A pinion in the rim of a lathe chuck must be held against 4 kN outward, yet turn freely and come out once a year from behind with hand tools. Measured forward from the chuck's rear face, behind which nothing may stand, the body offers a hole parallel to the chuck's axis: 12 mm wide to a depth of 4, threaded M8 to 17, then 6.8 mm to 48; it passes 22 mm beside the pinion's axis, which lies at 28, and breaks into the side of the pinion's 45 mm bore. There the pinion's 44.95 mm journal has a groove 6.8 mm wide and 37 mm in diameter at its floor; 4,000 pieces are needed a year, for use in oil and coolant.

A plain pin lying across the groove holds the pinion and lets it turn. At 6.6 mm diameter it has 0.2 mm of play in the groove's width and clears the groove's floor by 0.2 mm. Even if a single cross-section took the whole 4 kN, the shear would be 4,000 / 34 = 117 N/mm², so C45, quenched and tempered, is ample.

The pin reaches 42 mm from under the head, which is 18 mm past the pinion's axis. That is beyond the opening in the bore's side, so solid hole supports it at both ends.

The M8 thread is 9 mm long and starts 2 mm under the head, where the relief lets the head seat. The head is 11 mm wide and 4 mm high, flush in its counterbore, with a 1.6 mm slot for a screwdriver. All of it turns from bar in one go, apart from the slot, and blackening keeps off rust.

The model, in OpenSCAD:

```openscad
// Retaining stud. z = 0 is the underside of the head, which sits 4 mm forward
// of the chuck's rear face; the pin points forward, along -z.

$fn = 96;

eps = 0.01;

EDGE = 0.5;
STUD_HEAD_D = 11;
STUD_HEAD_H = 4;
STUD_SLOT_W = 1.6;
STUD_SLOT_DEPTH = 2;
STUD_RELIEF = 2;
STUD_THREAD = 11;
STUD_PIN_D = 6.6;
STUD_L = 42;
M8_D = 8;

// Half section: radius, height
module stud_profile() {
    polygon([
        [0, -STUD_L],
        [STUD_PIN_D / 2 - EDGE, -STUD_L],
        [STUD_PIN_D / 2, -STUD_L + EDGE],
        [STUD_PIN_D / 2, -STUD_THREAD],
        [M8_D / 2 - EDGE, -STUD_THREAD],
        [M8_D / 2, -STUD_THREAD + EDGE],
        [M8_D / 2, -STUD_RELIEF],
        [STUD_PIN_D / 2, -STUD_RELIEF],
        [STUD_PIN_D / 2, 0],
        [STUD_HEAD_D / 2, 0],
        [STUD_HEAD_D / 2, STUD_HEAD_H],
        [0, STUD_HEAD_H]
    ]);
}

module stud() {
    difference() {
        rotate_extrude() stud_profile();

        // Screwdriver slot
        translate([-(STUD_HEAD_D + 1) / 2, -STUD_SLOT_W / 2, STUD_HEAD_H - STUD_SLOT_DEPTH])
            cube([STUD_HEAD_D + 1, STUD_SLOT_W, STUD_SLOT_DEPTH + eps]);
    }
}

stud();
```
